A drilling mast slides on a long box-shaped cradle, and this is the box's upright wall, one each side; 40 a year. Take the slewing axis as zero and the top of the 25 mm base plate as datum. The base runs from 2350 mm behind the axis to 240 ahead. The 25 mm top plate lies 194.5 mm above the base and runs from 2350 behind to 330 ahead, with the mast's guides near its ends. A 60 mm pin crosses both walls 1230 mm behind the axis and 120 mm up; the slide cylinder loads it with up to 220 kN. The mast bends the box with about 76 kNm.

The top and base plates carry most of the bending; the walls keep them apart and take the pin. Each wall gets 110 kN from it. At 20 mm thick that is 110000 / (60 x 20) = 92 MPa of bearing, comfortable for S355, with 44 mm of metal left above the hole.

The wall fills the full 194.5 mm between the plates, so it is welded along both edges. It runs 2350 mm back. In front it stops on the base at 200 mm, rises upright for 95 mm, and then slopes up to a 25 mm high tip under the end of the top plate, where only the front guides need support.

Laser-cutting suits the 20 mm plate and gives outline and hole together, the hole at 54 mm so that 3 mm a side is left for boring. The two pin holes are then bored in line to the 60 mm drawn once the box is welded, since shrinkage would leave them out of line for one pin.

The model, in OpenSCAD:

```openscad
// Cradle side, as finished. x runs forward from the slewing axis and y up; the top of the base plate lies at y = 275.

$fn = 96;

HEAVY = 25;
THICK = 20;
CRADLE_Z = 250;
CRADLE_X = [-2350, 330];
SLIDE_BASE = -1230;
SLIDE_Z = 395;
BEAM = 200;
BEAM_Z = 625;
RAIL_T = 20;
PAD_LIP = 10;
PAD_PLAY = 0.5;

BEAM_LOW = BEAM_Z - BEAM / 2;
PAD_HALF = RAIL_T / 2 + PAD_PLAY + PAD_LIP;
LOW_RAIL_Z = BEAM_LOW - RAIL_T / 2;
CRADLE_TOP = LOW_RAIL_Z - PAD_HALF;

low = CRADLE_Z + HEAVY;
high = CRADLE_TOP - HEAVY;

module outline() {
    // Rounds the one inner corner, at [200, 370]
    offset(r = -30) offset(delta = 30)
        polygon([
            [CRADLE_X[0], low],
            [200, low],
            [200, 370],
            [CRADLE_X[1], high - 25],
            [CRADLE_X[1], high],
            [CRADLE_X[0], high]
        ]);
}

linear_extrude(THICK)
    difference() {
        outline();
        translate([SLIDE_BASE, SLIDE_Z]) circle(d = 60);
    }
```
